In front of a delivery robot's cargo box stands a tower that carries cameras, antennas and a lidar. Design its outer skin. One per robot, 30 a year.

Datum: the deck's top for heights, the cargo box's front wall for depth. The box is 635 mm wide and the tower must continue its sides. The nose panel below begins 161 mm ahead of the wall, and the tower's front should meet it. The camera band sits on top at 435 mm. Floor and ceiling plates are welded inside.

Foam tape, 8 mm thick, runs up the wall within 25 mm of each side and should be squeezed to 5 or 6 mm. Two M5 screws come through the wall 357 mm up, 275 mm either side of the middle. Fitters must reach the ceiling's screws from behind. Allow for a 300 N shove on the lidar, 750 mm up. Rain.

A skin with one open side can be a single folded sheet: 2.28 mm 5052, laser-cut, with four bends and no seam in the visible faces. At 30 a year that needs no tooling.

It is 635 mm wide, 155 deep and 435 high. The back has only two returns, each 56 mm wide. They back the foam tape and reach past the tie screws, 42.5 mm in from the sides. Between them 523 mm stay open for hands and screwdrivers.

The returns stand 5.7 mm ahead of the wall, which squeezes the tape by 28%. Each has a 7.1 mm hole for a pressed-in threaded standoff, 8 mm long, which touches the wall and so sets that gap.

The shove gives 300 N x 0.75 m = 225 N m. The two sides alone, as upright webs 155 mm deep, carry it at about 12 MPa, so the sheet needs no ribs. It is powder coated after the plates are welded in.

CAD program (FreeCAD, mm):

```python
"""Tower shell.

x runs rearward, y to the robot's right, z up; the origin is on the ground under the rear axle.
The deck's top is at z = FLOOR_Z, the front of the cargo box's wall at x = BOX_FRONT.
"""

import FreeCAD as App
import Part
from FreeCAD import Vector

SIDES = (-1, 1)  # left, right
SKIN = 2.28
PLATE = 3.04
BEND_R = 2.5
STANDOFF = (7.1, 8)
HALF = 317.5
DECK_Z = 520
FLOOR_Z = DECK_Z + PLATE
BOX_FRONT = -897
TOWER_FRONT = -1058
TOWER_REAR = BOX_FRONT - STANDOFF[1] + SKIN
BAND_Z = 958
TOWER_RETURN = 56
TOWER_TIES = [(s * 275, 880) for s in SIDES]


def block(d, r):
    """The tower's full block, its sides moved in by d and its upright edges rounded to r."""
    box = Part.makeBox(TOWER_REAR - TOWER_FRONT - 2 * d, 2 * (HALF - d), BAND_Z - FLOOR_Z,
                       Vector(TOWER_FRONT + d, d - HALF, FLOOR_Z))
    return box.makeFillet(r, [e for e in box.Edges if e.BoundBox.ZLength > 1])


shell = block(0, BEND_R + SKIN).cut(block(SKIN, BEND_R))

# the open rear, between the returns
opening = HALF - TOWER_RETURN
shell = shell.cut(Part.makeBox(3 * SKIN, 2 * opening, BAND_Z - FLOOR_Z + 2,
                               Vector(TOWER_REAR - 2 * SKIN, -opening, FLOOR_Z - 1)))

for y, z in TOWER_TIES:
    shell = shell.cut(Part.makeCylinder(STANDOFF[0] / 2, 3 * SKIN,
                                        Vector(TOWER_REAR - 2 * SKIN, y, z), Vector(1, 0, 0)))

result = shell
Part.show(result)
```
